A glass code disc, 25 mm across with a 10.3 mm bore, has to turn with a motor shaft at 3000 rpm. The shaft's end is 7.98 mm in diameter and has a flat 0.5 mm deep over its last 6 mm; it ends 0.1 mm above the plane on which the disc lies. At assembly the disc's height is set within 0.04 mm and then locked, and the disc is pushed sideways under a microscope until it runs true within 0.003 mm, and bonded. Below the disc a lamp comes within 8.1 mm of the axis, and from 6.9 mm down its holder comes within 6.8 mm; a floor lies 10.9 mm down. A board lies 3.1 mm above the disc's plane. 20,000 a year.

Height has to be adjustable, so the hub slides: its 8 mm bore has 0.02 mm of play on the shaft and covers 9.6 mm of it, which keeps it from tilting. Two M3 set screws lock it, 120° apart and 3 mm below the disc. One bears on the flat and drives the hub. They push it slightly off centre, but the disc is centred afterwards, so that does no harm.

The body is 14 mm across. Its 3 mm wall gives the screws five to six turns of thread, and 3 mm screws don't stand out. Lower down it narrows to 11 mm to pass the lamp's holder. On top, a 10 mm nose leaves the disc 0.15 mm to move each way, and a flat ring 2 mm wide carries the adhesive.

I turn it from 6061 bar. Bore and disc seat are cut in one chucking, since the disc wobbles by whatever the seat is out of square.

CAD program (FreeCAD, mm):

```python
"""Encoder hub. Its origin is the disc's seat. It slides on the shaft to set the optical gap, and two set screws then hold it."""

import FreeCAD as App
import Part
from FreeCAD import Vector

HUB_BORE, HUB_D, HUB_H, HUB_NECK_D, HUB_NECK_H, HUB_NOSE_D, HUB_NOSE_H = 8, 14, 6, 11, 3.5, 10, 1.3
HUB_SCREW_D = 3
HUB_SCREWS = (0, 120)


def half_section(points):
    """A face through (radius, z), to revolve about z."""
    corners = [Vector(r, 0, z) for r, z in points]
    return Part.Face(Part.makePolygon(corners + corners[:1]))


HUB_END = -HUB_H - HUB_NECK_H
HUB_OUTLINE = [(HUB_NECK_D / 2 - 0.3, HUB_END), (HUB_NECK_D / 2, HUB_END + 0.3), (HUB_NECK_D / 2, -HUB_H), (HUB_D / 2, -HUB_H), (HUB_D / 2, 0),
               (HUB_NOSE_D / 2, 0), (HUB_NOSE_D / 2, HUB_NOSE_H - 0.3), (HUB_NOSE_D / 2 - 0.3, HUB_NOSE_H)]

hub = half_section([*HUB_OUTLINE, (HUB_BORE / 2, HUB_NOSE_H), (HUB_BORE / 2, HUB_END + 0.3), (HUB_BORE / 2 + 0.3, HUB_END)])
hub = hub.revolve(Vector(0, 0, 0), Vector(0, 0, 1), 360)
for a in HUB_SCREWS:
    direction = App.Rotation(Vector(0, 0, 1), a).multVec(Vector(1, 0, 0))
    hub = hub.cut(Part.makeCylinder(HUB_SCREW_D / 2, HUB_D, Vector(0, 0, -HUB_H / 2), direction))

result = hub
Part.show(result)
```
